A short cross shaft in a robot's wrist carries a spur gear at one end and a bevel gear at the other. It should be assembled with its bearings on the bench and go into the iron housing as one unit. Design the carrier for that.

Datum: a flat seat in the housing, round a 37 H7 through bore.
- Above the seat there is a recess of 60 mm, 10 mm deep. The spur gear's teeth sweep past 12 mm above the seat.
- Three M4 threads in the seat, on a 47 mm circle.
- Two 6001 bearings (12 x 28 x 8): one ends 8 mm above the seat, the other 36 mm below it, next to the bevel gear.
- A wave spring, 2 mm high when fitted, preloads them with 60 N.
- The shaft's collar between them is 16 mm across.

Gear forces reach about 830 N at the bevel, 49 mm below the seat, and 330 N at the spur gear, 19 mm above it. It runs in grease. 400 a year.

The bevel mesh depends on where the lower bearing sits, so that one gets the tight seat: 27.99 mm, pressed 8 mm deep against a shoulder. The upper bearing has to slide for the spring to work. Its seat is 28.01 mm and 10 mm deep, which holds the 8 mm bearing with the 2 mm spring beneath it. Between the seats the bore is 24 mm, clear of the shaft's collar.

The body fits the 37 mm bore with 0.03 mm of play and leaves 4.5 mm of wall round the lower bearing. That is thin for a pressed ring under 1220 N (the bevel gear overhangs it: 830 N x 53 mm / 36 mm, about the upper bearing), so I turn it from C45 steel and grind both seats to a common axis.

On top is a flange 58 mm across and 8 mm thick. The three M4 heads are sunk 4.4 mm into it, so nothing stands proud under the passing teeth.

The part in FreeCAD (millimetres):

```python
"""Cartridge."""

import math
import FreeCAD as App
import Part
from FreeCAD import Vector

BEARING_FIT = 0.01  # tight seats under, and sliding seats over, a ball bearing's size
SLIP = 0.03  # pilots under their bores
SHIM_T = 0.5  # as drawn; each is picked for its gears' backlash
CLEAR = {3: 3.4, 4: 4.5, 5: 5.5, 6: 6.6, 8: 9, 10: 11, 12: 13.5, 20: 22}
SINK = {3: 6.5, 4: 8, 5: 10, 6: 11, 8: 15, 10: 18, 12: 20, 20: 40}


def ring(r, angles):
    return tuple((r * math.cos(math.radians(a)), r * math.sin(math.radians(a))) for a in angles)


def turned(profile):
    """Revolves a closed (radius, z) profile about the z axis."""
    points = [Vector(r, 0, z) for r, z in profile]
    face = Part.Face(Part.makePolygon(points + points[:1]))
    return face.revolve(Vector(0, 0, 0), Vector(0, 0, 1), 360)


BEARINGS = {"6001": (12, 28, 8)}
SMALL_WAVE_SPRING = (27.7, 23.1, 0.3, 2)

T_BEVEL_PINION_BACK = 30 - SHIM_T  # from the apex
TRUNNION_END = -74
CARTRIDGE_D, CARTRIDGE_FLANGE, CARTRIDGE_SCREWS = 37, (58, BEARINGS["6001"][2]), ring(23.5, (90, 210, 330))
TRUNNION_SEAT = (BEARINGS["6001"][1] - BEARING_FIT) / 2
SLIDING_SEAT = (BEARINGS["6001"][1] + BEARING_FIT) / 2
SLIDING_DEPTH = BEARINGS["6001"][2] + SMALL_WAVE_SPRING[3]
CARTRIDGE_R = (CARTRIDGE_D - SLIP) / 2
CARTRIDGE_END = TRUNNION_END + CARTRIDGE_FLANGE[1] + T_BEVEL_PINION_BACK + SHIM_T
CARTRIDGE_TOP = CARTRIDGE_FLANGE[1]

# outside and bore as (radius, z), both from below
outside = [
    (18, CARTRIDGE_END),
    (CARTRIDGE_R, CARTRIDGE_END + 0.5),
    (CARTRIDGE_R, 0),
    (CARTRIDGE_FLANGE[0] / 2, 0),
    (CARTRIDGE_FLANGE[0] / 2, 7.5),
    (CARTRIDGE_FLANGE[0] / 2 - 0.5, 8),
]
inside = [
    (14.5, CARTRIDGE_END),
    (TRUNNION_SEAT, CARTRIDGE_END + 0.5),
    (TRUNNION_SEAT, CARTRIDGE_END + 8),
    (12, CARTRIDGE_END + 8),
    (12, 8 - SLIDING_DEPTH),
    (SLIDING_SEAT, 8 - SLIDING_DEPTH),
    (SLIDING_SEAT, 7.5),
    (14.5, 8),
]
cartridge = turned(outside + inside[::-1])

# counterbored screw holes through the flange
holes = []
for x, y in CARTRIDGE_SCREWS:
    holes.append(Part.makeCylinder(SINK[4] / 2, 4.4 + 0.5, Vector(x, y, CARTRIDGE_TOP - 4.4)))
    holes.append(Part.makeCylinder(CLEAR[4] / 2, CARTRIDGE_FLANGE[1] + 1, Vector(x, y, -0.5)))

result = cartridge.cut(holes)
Part.show(result)
```
